Two finished connectors at a time must be drawn sideways off a track's end and dropped. Design the piece that takes hold of them.

Datum: the middle of the pair, on the track's floor; x is the drawing direction, and y points back to the track, which ends at y 18.1. The pair slides in along y and fills y ±18, x -15.2 to 5.2. Bodies are 5 mm high, but only 4 mm at their rear, the -x side. There, contact tails stand out up to 2.6 mm, no higher than 2.6 mm above the floor. A 4 mm thick pusher tooth follows at x 0, and sinks below the floor before the shuttle moves.

The shuttle's top is at z 3, from x 87 to 129, with M3 screws at x 99 and 115, y ±7.5. It travels 50 mm, pulled with 86 N. The floor ends at x 32. Ten a year.

The piece must reach over the tails, leave the track's side open, and survive a jam. A flat plate on the shuttle's top does all three, so it is laser-cut from 4 mm S235 and drilled.

Its underside is at z 3, which clears the tails by 0.4 mm and still catches 1 mm of the bodies' rear face. The mouth is 21 mm wide and 36 mm deep, for two bodies, and opens towards the track, so the pair and the tooth can enter. The plate's edge stops 0.6 mm short of the track.

A 5 mm wide finger pulls from behind. If a jam puts all 86 N on its tip, 86 x 36 / 16.7 = 186 MPa, below the steel's 235 MPa. After 50 mm the finger's face is at x 34.5, which is 2.5 mm past the floor's edge, so both connectors tip off. The stem is 35 mm wide where the four screws hold it.

CAD program (build123d, mm):

```python
"""Shuttle fork. Here z 0 is its underside, 3 mm above the track's floor; x and y are the brief's."""

import math
from build123d import *

UP = (0, 0, 1)
BOTH = (-1, 1)
PITCH = {3: 0.5, 4: 0.7, 5: 0.8, 6: 1, 8: 1.25, 10: 1.5, 12: 1.75, 16: 2}
CORE = {3: 2.5, 4: 3.3, 5: 4.2, 6: 5, 8: 6.8, 10: 8.5, 12: 10.2, 16: 14}
CLEAR = {3: 3.4, 4: 4.5, 5: 5.5, 6: 6.6, 8: 9, 10: 11}
COUNTERBORE = {3: 6.5, 4: 8, 5: 10, 6: 11, 8: 15}
SUNK_HEAD = 2.24  # ISO 10642, in diameters
PART_PITCH = 18
CHANNEL = (-15.2, 5.2)
SHUTTLE_X = 107
FORK_T = 4
MINI_BOLTS = (8, 7.5)


def grid(a, b, about=(0, 0)):
    return [(about[0] + s * a, about[1] + t * b) for s in BOTH for t in BOTH]


def at_z(z, points):
    return [(x, y, z) for x, y in points]


def outline(*corners):
    """A face through corners (a, b) or (a, b, radius)."""
    points, ends, edges = [Vector(c[0], c[1]) for c in corners], [], []
    for k, corner in enumerate(corners):
        p, r = points[k], corner[2] if len(corner) > 2 else 0
        a, b = (points[k - 1] - p).normalized(), (points[(k + 1) % len(points)] - p).normalized()
        half = math.acos(a.dot(b)) / 2
        ends.append((p + a * (r / math.tan(half)), p + (a + b).normalized() * (r / math.sin(half) - r), p + b * (r / math.tan(half))))
    for (start, middle, end), following in zip(ends, ends[1:] + ends[:1]):
        if (start - end).length > 1e-6:
            edges.append(Edge.make_three_point_arc(start, middle, end))
        if (following[0] - end).length > 1e-6:
            edges.append(Edge.make_line(end, following[0]))
    face = Face(Wire(edges))
    return face if face.normal_at().Z > 0 else -face


def hole(kind, d, points, way, depth, sunk=0):
    """Holes that start at points on a face which looks toward way.
    drill, ream, bore, window: of diameter d; pocket: with a flat floor; tap, fine tap, blind tap, clear, counterbore, countersink: for a screw M d."""
    r = CLEAR[d] / 2 if kind in ("clear", "counterbore", "countersink") else d / 2
    wall = [(r, 0), (r, -depth), (0, -depth)]
    if kind == "blind tap":
        core, floor = CORE[d] / 2, depth + 2 * PITCH[d]
        wall[2:] = [(core, -depth), (core, -floor), (0, -floor - 0.6 * core)]
    elif kind == "blind ream":
        wall[2:] = [(r - 0.1, -depth - 1), (0, -depth - 1 - 0.6 * (r - 0.1))]
    elif kind == "counterbore":
        wall[:1] = [(COUNTERBORE[d] / 2, 0), (COUNTERBORE[d] / 2, -sunk), (r, -sunk)]
    elif kind == "countersink":
        wall[:1] = [(SUNK_HEAD * d / 2, 0), (r, r - SUNK_HEAD * d / 2)]
    cutter = Solid.revolve(Plane.XZ * outline((0, 0), *wall), 360, Axis.Z)
    with Locations(*[Plane(origin=p, z_dir=way) for p in points]):
        add(cutter, mode=Mode.SUBTRACT)


SHUTTLE_BOLTS = grid(*MINI_BOLTS, (SHUTTLE_X, 0))
SHUTTLE_END = SHUTTLE_X + 22

mouth = PART_PITCH - 0.5
left, right = CHANNEL[0] - 0.3, CHANNEL[1] + 0.3
with BuildPart() as fork:
    extrude(outline((left - 5, mouth, 1), (left - 5, -24, 3), (40, -24, 5), (60, -mouth, 5), (SHUTTLE_END, -mouth, 2), (SHUTTLE_END, mouth, 2), (right, mouth, 1),
                    (right, -PART_PITCH - 0.5, 1), (left, -PART_PITCH - 0.5, 1), (left, mouth, 1)), amount=FORK_T)
    hole("drill", 3.6, at_z(FORK_T, SHUTTLE_BOLTS), UP, FORK_T)

result = fork.part
```
